This upright carries one end of a welding positioner's tilting head. Heights are from the top of the foot that it is welded to; front and rear are from the tilt axis.
- Tilt axis at 270 mm. A pivot flange sits there: 36 mm spigot, four M6 on a 48 mm circle at 45 degrees.
- Three tie rods with M8 screws: 45 mm front and rear at 17 mm, 20 mm front at 163 mm.
- Three 12 mm studs for a control box, each held by an M6 screw from inside: 46 mm front and rear at 175 mm, on the axis plane at 65 mm.
- A 25 mm square stop block is welded inside, centred 45 mm behind and 45 mm below the axis.
- The table's underside passes 70 mm from the axis, from level until it faces forward.
- Cables need tying along it.
- Load: up to 350 N down at the axis. It must stay stiff sideways.
- 600 a year.

Sideways stiffness decides the section. A flat 5 mm plate 132 mm wide has a second moment of about 1,400 mm⁴; two 24 mm flanges raise it to about 28,000, twenty times as much. Laser-cut S235 folded twice does this in one piece.

The table limits the top. With a half width of 66 mm, 4 mm remains to the sweeping underside. Above the flanges the plate runs on as a round ear of 66 mm radius, centred 9 mm below the axis, so it stays inside the sweep at every angle and still surrounds the pivot flange. The flanges end at 258 mm in front and 270 mm at the rear. A 4 mm relief under each side of the ear lets the bend end without tearing.

The pivot hole is 36.3 mm for the spigot. Rod holes are 9 mm, stud and flange holes 6.6 mm, and three 4 mm holes take cable ties.

CAD program (OpenSCAD, mm):

```openscad
// Left upright, lying with its inner face on z = 0: y runs up from the top of the foot, +x to the front.
//
// In RODS, STUDS and TIE_HOLES, y runs to the rear and z is the height above the bench.

$fn = 96;

PIVOT_Z = 320;  // tilt axis above the bench
CLEAR_6 = 6.6;
CLEAR_8 = 9;
PLATE = 5;  // thickness of the upright and of the pad under its foot; also the inner bend radius
FOOT_TUBE = 45;
FOOT_TOP = PLATE + FOOT_TUBE;
UPRIGHT_W = 132;
UPRIGHT_FLANGE = 24;
// height of the front and of the rear flange, radius of their corners
UPRIGHT_H = 258;
UPRIGHT_REAR_H = 270;
UPRIGHT_CORNER = 4;
EAR_RISE = 3;  // middle of the round ear above the front flange
// bend relief under the ear
RELIEF_W = 4;
RELIEF_IN = 2.5;
RODS = [[-45, 67], [45, 67], [-20, 213]];  // y, z
STUDS = [[-46, 225], [46, 225], [0, 115]];  // y, z; the control box can hang on them
// for cable ties
TIE_HOLE_D = 4;
TIE_HOLES = [[0, 64], [0, 136], [0, 229]];
FLANGE_PCD = 48;
FLANGE_SPIGOT = 36;

half = UPRIGHT_W / 2;
eps = 1;

// The section of the bent sheet, with flanges of ample height; the inner radius is PLATE.
module bent_section() {
    module core()
        translate([-half + 2 * PLATE, 2 * PLATE])
            square([UPRIGHT_W - 4 * PLATE, UPRIGHT_W]);

    difference() {
        offset(r = 2 * PLATE) core();
        offset(r = PLATE) core();
        // open the top
        translate([-half, 2 * UPRIGHT_FLANGE]) square([UPRIGHT_W, 2 * UPRIGHT_W]);
    }
}

// A flange seen from the side, with its upper corner rounded.
module flange_side(top) {
    hull() {
        translate([0, -eps]) square([top, UPRIGHT_FLANGE - UPRIGHT_CORNER + eps]);
        square([top - UPRIGHT_CORNER, UPRIGHT_FLANGE]);
        translate([top - UPRIGHT_CORNER, UPRIGHT_FLANGE - UPRIGHT_CORNER])
            circle(UPRIGHT_CORNER);
    }
}

// The +x half of the bent sheet, reaching a little past the middle.
module half_channel(top) {
    intersection() {
        translate([0, top + eps, 0])
            rotate([90, 0, 0])
                linear_extrude(top + 2 * eps) bent_section();
        translate([-PLATE, 0, 0])
            rotate([90, 0, 90])
                linear_extrude(half + PLATE + eps) flange_side(top);
    }
}

// The +x half of what stands above a flange, with its relief; its neck reaches down into the sheet.
module half_ear(top) {
    neck = half - 2 * PLATE - RELIEF_IN + RELIEF_W / 2;

    intersection() {
        offset(r = PLATE) offset(delta = -PLATE)
            intersection() {
                translate([0, UPRIGHT_H + EAR_RISE]) circle(half, $fn = 360);
                translate([-half, top + RELIEF_W]) square(UPRIGHT_W);
            }
        translate([-PLATE, 0]) square([UPRIGHT_W, UPRIGHT_H + UPRIGHT_W]);
    }
    difference() {
        translate([-PLATE, top - PLATE]) square([neck + PLATE, RELIEF_W + PLATE]);
        translate([neck, top + RELIEF_W / 2]) circle(RELIEF_W / 2);
    }
}

module half_upright(top) {
    half_channel(top);
    linear_extrude(PLATE) half_ear(top);
}

module holes(places, d) {
    for (p = places)
        translate([-p[0], p[1] - FOOT_TOP, -eps])
            cylinder(d = d, h = PLATE + 2 * eps);
}

difference() {
    union() {
        half_upright(UPRIGHT_H);
        mirror([1, 0, 0]) half_upright(UPRIGHT_REAR_H);
    }

    holes([[0, PIVOT_Z]], FLANGE_SPIGOT + 0.3);
    holes([for (a = [45 : 90 : 315]) [0, PIVOT_Z] + FLANGE_PCD / 2 * [cos(a), sin(a)]], CLEAR_6);
    holes(RODS, CLEAR_8);
    holes(STUDS, CLEAR_6);
    holes(TIE_HOLES, TIE_HOLE_D);
}
```
